Two upright rods keep a lifting deck on a straight path; this is one of them, 800 a year. From the rod's lower end, a fixed socket with a floor 13 mm thick at its middle holds the first 52 mm. A plain linear bush 59 mm long slides from 57 to 117 mm (its lower edge) as the deck rises 60 mm. Its housing has a 40 mm bore, and socket and bush will follow the rod's diameter. The deck has a stop shoulder that reaches 179 mm when raised and must be caught 1 mm later by a washer on the rod's end. Side load is 1.2 kN with the deck up, in dry and dusty air.

With the deck up, the bush's middle is 94.5 mm above the socket. There 1.2 kN bends the rod with 113 N m. At 25 mm diameter that gives 74 MPa and a deflection of 0.08 mm; at 20 mm it would be 0.2 mm. A standard 25 mm bush also fits the 40 mm bore, so 25 it is.

I buy hardened, ground linear shaft, whose surface suits a lined bush in dust, and only cut it, face it and thread the ends. The length follows from the stop: 180 mm puts the washer 1 mm beyond the stroke. The lower end has an M8 thread, for a screw up through the socket's floor, and the upper an M10 for the washer. Both are 21 mm deep, in the softer core. Chamfers of 1 mm lead the rod into socket and bush without scraping the liner.

The model, in build123d:

```python
"""Guide rod."""

from build123d import *

PITCH = {3: 0.5, 4: 0.7, 5: 0.8, 6: 1, 8: 1.25, 10: 1.5}
TAP_DRILL = {3: 2.5, 4: 3.3, 5: 4.2, 6: 5, 8: 6.8, 10: 8.5}
GUIDE_D = 25
GUIDE_L = 180
ROD_CHAMFER = 1
ROD_TAP = 21
UP, DOWN = (Align.CENTER, Align.CENTER, Align.MIN), (Align.CENTER, Align.CENTER, Align.MAX)


def blind_taps(places, d, depth):
    with Locations(*places):
        Cylinder(d / 2, depth, align=DOWN, mode=Mode.SUBTRACT)
        Cylinder(TAP_DRILL[d] / 2, depth + 3 * PITCH[d], align=DOWN, mode=Mode.SUBTRACT)


ROD_THREADS = (8, 10)  # below, above

with BuildPart() as rod:
    Cylinder(GUIDE_D / 2, GUIDE_L, align=UP)
    chamfer(rod.edges().filter_by(GeomType.CIRCLE), ROD_CHAMFER)
    for end, d in zip((Rot(180, 0, 0), Pos(0, 0, GUIDE_L)), ROD_THREADS):
        blind_taps([end], d, ROD_TAP)

result = rod.part
```
